On a hand-cranked rotary table one turn of the handwheel moves the platter 4 degrees. A dial on the handwheel, 74 mm across, has 240 marks of one minute each. This part stands still beside it and divides the minutes.

- Reads to 10 seconds, in both directions of turning.
- Sits on a spigot 43.96 mm across and 11.5 mm long, against a 52 mm shoulder.
- The dial's marked edge turns 12.2 mm from that shoulder.
- The user sets the zero at any angle and fixes it from outside with a hand tool.
- The machine table passes 37.5 mm from the axis.
- Loads are finger forces only.
- Cutting oil and chips all day.
- 1,500 a year.

To read 10 seconds from minute marks, six vernier spaces cover 11 minutes. Each space is then 1 minute 50 seconds, 10 seconds short of two dial marks. There are six spaces on each side of zero, so it reads both ways. That makes 13 marks, 2.75 degrees or 1.78 mm apart, with every third one longer.

The ring matches the dial's 74 mm and clears the machine table by 0.5 mm. It is 12 mm wide, which leaves 0.2 mm to the dial. The edge on that side has no chamfer, so the marks run right up to the gap.

A 44 mm bore turns on the spigot with 0.04 mm play, and one M5 set screw fixes it, placed 240 degrees from zero and well away from the marks. With so little load, free-cutting steel is chosen because it turns and engraves cleanly. Satin chrome protects it from rust.

The model, in CadQuery:

```python
"""Vernier ring."""

from math import cos, degrees, radians, sin
import cadquery as cq

EDGE = 0.5
TICK_W, TICK_DEEP = 0.4, 0.25
TEETH = 90
SWITCH_SPIGOT = 44
DIAL_D = 74
VERNIER_T = 12
VERNIER_SCREW_ANGLE = 240
MINUTES = 360 * 60 // TEETH
VERNIER_TICKS = (4, 5.5)


def polar(r, angle):
    return r * cos(radians(angle)), r * sin(radians(angle))


def tick_section(d, angle):
    """The engraver's vee, carried on above the face."""
    half = degrees(TICK_W / (d / 2))
    return [polar(d / 2 - TICK_DEEP, angle), polar(d / 2 + TICK_DEEP, angle - half), polar(d / 2 + TICK_DEEP, angle + half)]


VERNIER_MARKS = [(k * 11 / 6 * 360 / MINUTES, VERNIER_TICKS[k % 3 == 0]) for k in range(-6, 7)]  # six spaces to 11 minutes

vernier = (
    cq.Workplane("XY")
    .circle(DIAL_D / 2)
    .circle(SWITCH_SPIGOT / 2)
    .extrude(VERNIER_T)
    .faces("<Z")
    .edges()
    .chamfer(EDGE)
    .faces(">Z")
    .edges(cq.selectors.RadiusNthSelector(0))
    .chamfer(EDGE)
)

screw_hole = (
    cq.Workplane("YZ", origin=(0, 0, VERNIER_T / 2))
    .circle(5 / 2)
    .extrude(DIAL_D / 2)
    .rotate((0, 0, 0), (0, 0, 1), VERNIER_SCREW_ANGLE)
)
vernier = vernier.cut(screw_hole)

for angle, length in VERNIER_MARKS:
    tick = (
        cq.Workplane("XY", origin=(0, 0, VERNIER_T))
        .polyline(tick_section(DIAL_D, angle))
        .close()
        .extrude(-length)
    )
    vernier = vernier.cut(tick)

result = vernier
```
